- The point under a tripod foot that bites into grass or soil.
- It sits in the end of a nylon horn, 14 mm across, and must never pull out.
- Datum: the foot's pivot. The horn's end is 18 mm to the side of it and 4 mm below, and the horn leans outward by 14°.
- On hard floors the foot stands in a tray whose floor is 23.5 mm below the pivot. The foot rocks up to 27° towards that floor, and the point mustn't touch it.
- Load: one point may take the leg's whole 430 N.
- Mud, rain and stones.
- Six per tripod, so 12,000 a year.

The tray limits the length. With 11 mm standing out of the horn, the point passes about 1 mm above the tray's floor when the foot rocks fully over; 12 mm would leave next to nothing.

It is turned from 303 stainless bar, which machines well and doesn't rust in mud, and then tumbled. The cone ends in a small flat, 0.6 mm across, as a needle point would bend on stones.

The 6 mm shank goes 16 mm into the horn and leaves 4 mm of nylon round it. At its upper end this thins to about 2.6 mm in both horns, beside the pockets in the web between them, and to 2 mm in the horn nearer the tripod's middle, where the foot's hollow core comes close. It is laid in the mould, and nylon fills a groove 3 mm wide and 0.6 mm deep, which stops it pulling out. The cone's base is 9 mm across, so its shoulder pushes on the horn's end: 430 N on 35 mm² is 12 MPa, which the nylon bears.

The part in CadQuery (millimetres):

```python
"""Spike."""

import cadquery as cq

SPIKE_D, SPIKE_L = 9, 11
SPIKE_SHANK_D, SPIKE_SHANK_L, SPIKE_GROOVE = 6, 16, (7, 10)


def spike_outline():
    """Radius and height from the horn's end; the groove keys the shank in the moulding."""
    shank = SPIKE_SHANK_D / 2
    return [(0, -SPIKE_L), (0.3, -SPIKE_L), (SPIKE_D / 2, -1), (SPIKE_D / 2, 0), (shank, 0), (shank, SPIKE_GROOVE[0]), (shank - 0.6, SPIKE_GROOVE[0]),
            (shank - 0.6, SPIKE_GROOVE[1]), (shank, SPIKE_GROOVE[1]), (shank, SPIKE_SHANK_L), (0, SPIKE_SHANK_L)]


result = (
    cq.Workplane("XZ")
    .polyline(spike_outline())
    .close()
    .revolve(360, (0, 0), (0, 1))
)
```
